This cover keeps hands, clothes and rain off the top of a wheelchair's left track. Dealers take it off often, without tools.

Datum: x from the chair's centre line, y to the rear of the seat pivot, z up from the track's underside.

- **Mounts:** two steel tabs with M6 threads at x = 232, y = −76 and +129, top face z = 262. Hand knobs with M6 x 22 studs go in from above.
- **Track beam:** x = 211 to 257, up to z = 262. Behind the cover it runs on under a hood, which must pass through. Ahead of the cover it runs on too, with its edges at z = 165 or lower and the track bare between them for about 75 mm.
- **Seat frame:** it swings past at x = 148, at x = 156 between y = −260 and −215 (the heads of the footplate's pivot screws), and at x = 194 behind y = 175.
- **Wheels, raised:** the front one's inner side is at x = 298, the rear one's at x = 312.
- **Wheel arms:** x = 262 to 272, on shafts at y = −182 and +110, z = 80. Raised, they reach the wheels' axes at y = −270, z = 158 and y = 296, z = 163; from there they swing down. The front axle, 25 mm thick, runs out to its wheel below the outer skirt.
- **Line laser:** on the beam's outer side, out to x = 291, y = −71 to −34, z = 104 to 159.

Cover roughly from y = −290 to +255. It gets kicks, sun and rain. 600 a year, with tooling spread over five years.

The space between seat frame and wheels changes along the chair, so the cover is a curved channel rather than a folded box. Its inner edge starts near x = 157 amidships and moves out to about 202 at the rear, where the seat frame is wider. At y = −240 it stands at x = 165, because the heads of the footplate's pivot screws swing past there. At x = 160 it would clear them by less than 2 mm. The studs' play alone lets the cover swing 1.3 mm sideways there, so the two could rub. At x = 165 the gap is about 6 mm. The outer skirt stays within x = 306, clear of the rear tyre.

Thermoforming would need bonded mounts and two long trimmed hems. In injection-moulded ABS these come finished, and 3,000 covers over five years share the tool. The wall is 3 mm, and paint protects it from the sun.

Two hollow bosses, 15 mm high, stand directly on the tabs. The knobs clamp the bosses and don't bend the skin. Their bores are 7 mm or more, which gives the M6 studs some play.

Both skirts spread downward, so the part leaves the mould. The hems rise and fall along the chair, and an opening in the rear wall lets the track's hood and the rear wheel's arm through. A shallow valley runs along the top.

An open front end would leave a mouth over 80 mm high above the beam, and a hand in it could reach the place where the track runs in under a roller, about 60 mm behind. So a wall crosses the cover near y = −270. There the beam's two sides begin to rise beside the roller, and both skirts have come down to meet the wall. A wall at the very end would leave gaps beside it, and a finger could still come up from below and over the beam's edge, which is low there. The wall comes down to z = 170 between the beam's sides, 4 mm clear of each and about 6 mm above the track, to z = 178 over their edges, and to z = 186 over the front wheel's arm. Each face has half a degree of draft, so that the wall leaves the mould: it is about 3.6 mm thick at the top and 2 mm at its foot. Its root is thicker than the cover's 3 mm skin, so it will leave a sink mark across the top, which paint won't hide.

The model, in build123d:

```python
"""Left cover."""

import functools
import math
from build123d import *

KNOBS = [(-76, 277), (129, 277)]  # y, and the height of the seat on the cover
KNOB_X = 232
TAB_Z = 262
COVER = [
    (-290, 198, 228, 211, 252, 263, 252, 270, 236, 279, 1),
    (-265, 177, 240, 196, 274, 263, 272, 274, 240, 284, 1),
    (-240, 165, 246, 188, 288, 262, 284, 279, 240, 289, 2),  # clear of the footplate's pivot screws
    (-195, 157, 278, 176, 301, 260, 288, 285, 236, 295, 10),
    (-140, 157, 286, 171, 305, 259, 279, 290, 230, 299, 14),
    (-76, 157, 284, 171, 300, 260, 271, 293, 222, 302, 6),
    (0, 162, 274, 176, 289, 262, 272, 294, 215, 303, 2),
    (70, 176, 268, 187, 282, 264, 273, 294, 212, 304, 1.5),
    (130, 194, 265, 202, 279, 268, 276, 293, 235, 305, 1.5),
    (200, 202, 275, 212, 297, 274, 296, 292, 266, 306, 1),
    (255, 203, 262, 214, 284, 272, 284, 290, 256, 306, 1),
]
VALLEY_X = 226
COVER_WALL, COVER_FRONT, COVER_REAR = 3, -287, 250
OUTER_HEM = [(-295, 260, 0), (-281, 186, 5), (-235, 188, 30), (-90, 108, 60), (55, 134, 70), (240, 32, 22), (262, 90, 0)]
INNER_HEM = [(-295, 250, 0), (-280, 178, 22), (-225, 176, 14), (-186, 262, 10), (262, 262, 0)]
FRONT_WALL = [(-270.4, 160), (-268.6, 160), (-267.4, 300), (-271.6, 300)]  # y and z; it thins downward, to leave the mould
FRONT_FOOT = [(100, 178), (218, 178), (218, 170), (250, 170), (250, 178), (258, 178), (258, 186), (350, 186)]  # x and z: down between the beam's sides, and over the wheel's arm


def rounded(points, plane=Plane.XY):
    """A closed outline through corners (x, y, radius)."""
    corners = []
    for a, b, c in zip(points[-1:] + points[:-1], points, points[1:] + points[:1]):
        at, radius = Vector(b[:2]), b[2] if len(b) > 2 else 0
        u, v = (Vector(a[:2]) - at).normalized(), (Vector(c[:2]) - at).normalized()
        half = math.acos(u.dot(v)) / 2
        run = radius / math.tan(half)
        corner = [at + u * run, at + (u + v).normalized() * (radius / math.sin(half) - radius), at + v * run] if radius else [at]
        corners.append([plane.from_local_coords(p) for p in corner])
    edges = []
    for here, following in zip(corners, corners[1:] + corners[:1]):
        edges += [Edge.make_three_point_arc(*here)] if len(here) > 1 else []
        edges.append(Edge.make_line(here[-1], following[0]))
    return Wire(edges)


def inset(points, by):
    """The same anticlockwise outline, further in."""
    out = []
    for a, b, c in zip(points[-1:] + points[:-1], points, points[1:] + points[:1]):
        u, v = (Vector(b[:2]) - Vector(a[:2])).normalized(), (Vector(c[:2]) - Vector(b[:2])).normalized()
        at = Vector(b[:2]) + Vector(-u.Y - v.Y, u.X + v.X) * (by / (1 + u.dot(v)))
        out.append((at.X, at.Y, b[2] and max(b[2] - math.copysign(1, u.cross(v).Z) * by, 1)))
    return out


def even(rows, count):
    """Rows at even steps, on curves that pass through the given ones and never overshoot them."""
    rates = [[(v - u) / (b[0] - a[0]) for u, v in zip(a, b)] for a, b in zip(rows, rows[1:])]
    slopes = [rates[0], *([2 * p * q / (p + q) if p * q > 0 else 0 for p, q in zip(a, b)] for a, b in zip(rates, rates[1:])), rates[-1]]
    out = []
    for i in range(count):
        y = rows[0][0] + (rows[-1][0] - rows[0][0]) * i / (count - 1)
        k = max(j for j in range(len(rows) - 1) if rows[j][0] <= y + 1e-9)
        h = rows[k + 1][0] - rows[k][0]
        t = (y - rows[k][0]) / h
        out.append([(1 + 2 * t) * (1 - t) ** 2 * a + t * (1 - t) ** 2 * h * p + t * t * (3 - 2 * t) * b + t * t * (t - 1) * h * q for a, b, p, q in zip(rows[k], rows[k + 1], slopes[k], slopes[k + 1])])
    return out


def slab(points, x0, x1):
    """An outline of the side view, drawn out across the chair."""
    return Solid.extrude(Face(rounded(points, Plane.YZ.offset(x0))), (x1 - x0, 0, 0))


@functools.cache
def cover_body(wall):
    sections = []
    for y, xa, za, xb, zb, xc, zc, xd, zd, hem, dip in even(COVER, 23):
        foot = 20 - 2 * wall
        corners = [(xa - 0.035 * (za - foot), foot, 0), (hem + (hem - xd) * (20 - foot) / (zd - 20), foot, 0), (xd, zd, 12), (xc, zc, 10), (VALLEY_X, zb + (zc - zb) * (VALLEY_X - xb) / (xc - xb) - dip, 10), (xb, zb, 9), (xa, za, 12)]
        sections.append(rounded(inset(corners, wall * (1.25 if y < -240 else 1)), Plane.XZ.offset(-y)))
    front, rear = COVER_FRONT - 2 * wall, COVER_REAR - wall
    return Solid.make_loft(sections) & slab([(front - 13, 0), (rear + 6, 0), (rear - 10, 298 - wall, 40 - wall), (150, 330 - wall), (front + 5.5, 330)], 100, 350)


def cover_openings():
    """The hems of both skirts, and the gap in the rear wall for the track."""
    outer = slab([(OUTER_HEM[0][0], 0), (OUTER_HEM[-1][0], 0), *OUTER_HEM[::-1]], 266, 350)
    inner = slab([(INNER_HEM[0][0], 0), (INNER_HEM[-1][0], 0), *INNER_HEM[::-1]], 100, 222)
    track = Solid.extrude(Face(rounded([(190, 0), (296, 0), (280, 246, 14), (190, 246)], Plane.XZ.offset(-225))), (0, 40, 0))
    return outer, inner, track


def cover_front():
    """The wall across the front, which keeps hands from the place where the track runs in under a roller."""
    outline = Solid.extrude(Face(rounded([*FRONT_FOOT, (350, 300), (100, 300)], Plane.XZ.offset(275))), (0, 10, 0))
    return outline & (slab(FRONT_WALL, 100, 350) & cover_body(1))


def cover_boss(y, z):
    return Pos(KNOB_X, y, TAB_Z) * Solid.make_cone(6.5, 7, z - TAB_Z - 6).fuse(Pos(0, 0, z - TAB_Z - 6) * Solid.make_cone(7, 6.7, 6))


def cover_bore(y, z):
    return Pos(KNOB_X, y, TAB_Z) * Solid.make_cone(3.8, 3.5, z - TAB_Z)


@functools.cache
def make_left_cover():
    with BuildPart() as cover:
        add(cover_body(0))
        add(cover_body(COVER_WALL), mode=Mode.SUBTRACT)
        for opening in cover_openings():
            add(opening, mode=Mode.SUBTRACT)
        add(cover_front())  # after the openings, since its foot reaches below the inner hem
        for y, z in KNOBS:
            add(cover_boss(y, z))
            add(cover_bore(y, z), mode=Mode.SUBTRACT)
    return cover.part


result = make_left_cover()
```
